Two levers in a robot's lift must swing together, and this rod joins them. It also shows the controller when the lift has reached either end. 1,500 a year.

Datum: the front pin's axis; the rear pin lies 400 mm behind it, level with it.
- Both pins are 20 mm thick and offer 13.5 mm of length. Dry bushes for them are 23 mm outside and 12 mm long.
- The rear lever pushes forward with up to 4.6 kN.
- The rod travels 60 mm lengthwise.
- Two inductive switches, 12 mm across with 4 mm range, face its inner side from 2 mm away. At each end of travel one of them stands 270 mm behind the front pin and 25 mm below the pins' line. In between, neither may respond.
- At mid stroke the chassis lies 34 mm below the pins' line, and the switches 18 mm below it.

The rod works in compression, so buckling is checked first. A bar 22 x 12 mm has 3,168 mm⁴ about its weak axis. Over 400 mm it buckles at 41 kN, nine times the load. Plain stress is 4,600/264 = 17 MPa.

S355 sheet of 12 mm matches the bushes' length and leaves 1.5 mm of play on the pins. The outline is laser-cut, and both eyes, 40 mm across, are bored 23 mm in one set-up to hold the 400 mm. Radii of 20 mm lead from eye to bar.

A flag for the switches is cut in one piece with the rod, so it can't shift. It is 16 mm wide, 270 mm from the front eye, and reaches 30 mm below the middle: far enough to cover nearly all of a switch, and 4 mm clear of the chassis. The bar's lower edge, at 11 mm, passes only 1 mm above the switches' faces at mid stroke, so it must be tested that they stay off there.

CAD program (build123d, mm):

```python
"""Tie rod."""

import math
from functools import cache
from build123d import *

LEAD = 0.5  # lead-in of bores and spigots
EYE_D = 40
SHAFT_X = (-265, 135)
TIE_L = SHAFT_X[1] - SHAFT_X[0]
ROD_T = 12
ROD_W = 22
BUSH_D = 23
FLAG_X = 5


def prism(sketch, amount, taper=0.0, plane=Plane.XY, both=False):
    """A sketch drawn in XY, laid on a plane and raised along its normal; a positive taper narrows it."""
    way = plane.z_dir * math.copysign(1, amount)
    with BuildPart() as part:
        with BuildSketch(plane):
            add(sketch)
        extrude(amount=abs(amount), dir=way, both=both)
        if taper:
            walls = [face for face in part.faces() if abs(face.normal_at().dot(way)) < 0.01]
            draft(walls, Plane(plane.origin, z_dir=way), taper)
    return part.part


def outline(points, radius=0.0, inset=0.0):
    """A polygon with round corners."""
    turn = sum(a[0] * b[1] - a[1] * b[0] for a, b in zip(points, points[1:] + points[:1]))
    with BuildSketch() as shape:
        Polygon(*(points if turn > 0 else points[::-1]), align=None)
        if radius:
            fillet(shape.vertices(), radius)
        if inset:
            offset(amount=-inset, kind=Kind.INTERSECTION)
    return shape.sketch


def disc(d, at=(0, 0)):
    with BuildSketch() as shape:
        with Locations(at):
            Circle(d / 2)
    return shape.sketch


def oblong(w, h, radius=0.0, at=(0, 0)):
    with BuildSketch() as shape:
        with Locations(at):
            RectangleRounded(w, h, radius) if radius else Rectangle(w, h)
    return shape.sketch


def turned(points):
    """A profile of (radius, z) points, revolved about z."""
    with BuildPart() as part:
        with BuildSketch(Plane.XZ):
            add(outline(points))
        revolve(axis=Axis.Z)
    return part.part


@cache
def bored(d, depth, lead=LEAD, far_lead=0.0):
    """A bore down from z = 0 with its lead-in."""
    r = d / 2
    mouth = [(r + lead, 1), (r + lead, 0), (r, -lead)] if lead else [(r, 1)]
    floor = [(r, far_lead - depth), (r + far_lead, -depth)] if far_lead else [(r, -depth)]
    return turned([(0, 1), *mouth, *floor, (0, -depth)])


FLAG = (16, 30)  # the tie rod's flag, which the end switches see: width, reach below the rod's middle
FLAG_ALONG = FLAG_X - SHAFT_X[0]


def rod_outline(length, flag=False):
    with BuildSketch() as shape:
        add([disc(EYE_D), disc(EYE_D, (length, 0)), oblong(length, ROD_W, at=(length / 2, 0))])
        fillet([v for v in shape.vertices() if abs(abs(v.Y) - ROD_W / 2) < 0.01], 20)
        if flag:
            add(oblong(FLAG[0], FLAG[1], at=(FLAG_ALONG, -FLAG[1] / 2)))
            fillet([v for v in shape.vertices() if abs(abs(v.X - FLAG_ALONG) - FLAG[0] / 2) < 0.01], 4)
    return shape.sketch


shape = rod_outline(TIE_L, True)
t = ROD_T
length = TIE_L
d = BUSH_D

with BuildPart() as part:
    add(prism(shape, t))
    with Locations((0, 0, t), (length, 0, t)):
        add(bored(d, t + 1), mode=Mode.SUBTRACT)

result = part.part
```
